An electrical socket is screwed to the flat metal end of a spindle motor, and the joint must keep out dust and splashed coolant, with no pressure behind them. The socket's flange is 35 mm square with 3.5 mm corner radii and is held by four M3 screws on a 28 mm square. Its 18 mm round body passes through a 20 mm hole in the metal, on the same centre. Wood dust, water with inhibitor and traces of oil reach the joint. Each motor takes one, 1,500 a year.

There is no pressure to hold, only unevenness between two flat faces to fill, so a flat sheet does. Nitrile rubber stands water and oil. One millimetre of thickness, pressed down by 0.2 mm, gives a 20% squeeze that four M3 screws reach without bending the flange.

The outline repeats the flange, 35 mm square with 3.5 mm corners, so nothing sticks out to be torn and no edge is left open to dust. The middle hole is 20 mm like the one in the metal, which clears the socket's body by 1 mm all round and leaves at least 7.5 mm of rubber to the outer edge. Four 3.4 mm holes let the screws through and also locate the gasket during fitting. A simple steel-rule die cuts outline and holes in one stroke.

The model, in FreeCAD:

```python
"""Gasket."""

import FreeCAD as App
import Part
from FreeCAD import Vector

CLEAR = {3: 3.4, 4: 4.5, 5: 5.5}
SOCKET_HOLE = 20
SOCKET_W = 35
SOCKET_ROUND = 3.5
SOCKET_HOLES = 28
GASKET_T = 1
SOCKET_SCREW = 3


def socket_screws(z):
    h = SOCKET_HOLES / 2
    return [Vector(x, y, z) for x in (-h, h) for y in (-h, h)]


def socket_flange(thickness):
    corner = Vector(-SOCKET_W / 2, -SOCKET_W / 2, 0)
    flange = Part.makeBox(SOCKET_W, SOCKET_W, thickness, corner)
    upright = [e for e in flange.Edges if abs(e.CenterOfMass.z - thickness / 2) < 1e-6]
    flange = flange.makeFillet(SOCKET_ROUND, upright)
    screws = [Part.makeCylinder(CLEAR[SOCKET_SCREW] / 2, thickness, p) for p in socket_screws(0)]
    return flange.cut(screws)


gasket = socket_flange(GASKET_T)
gasket = gasket.cut(Part.makeCylinder(SOCKET_HOLE / 2, GASKET_T))

result = gasket
Part.show(result)
```
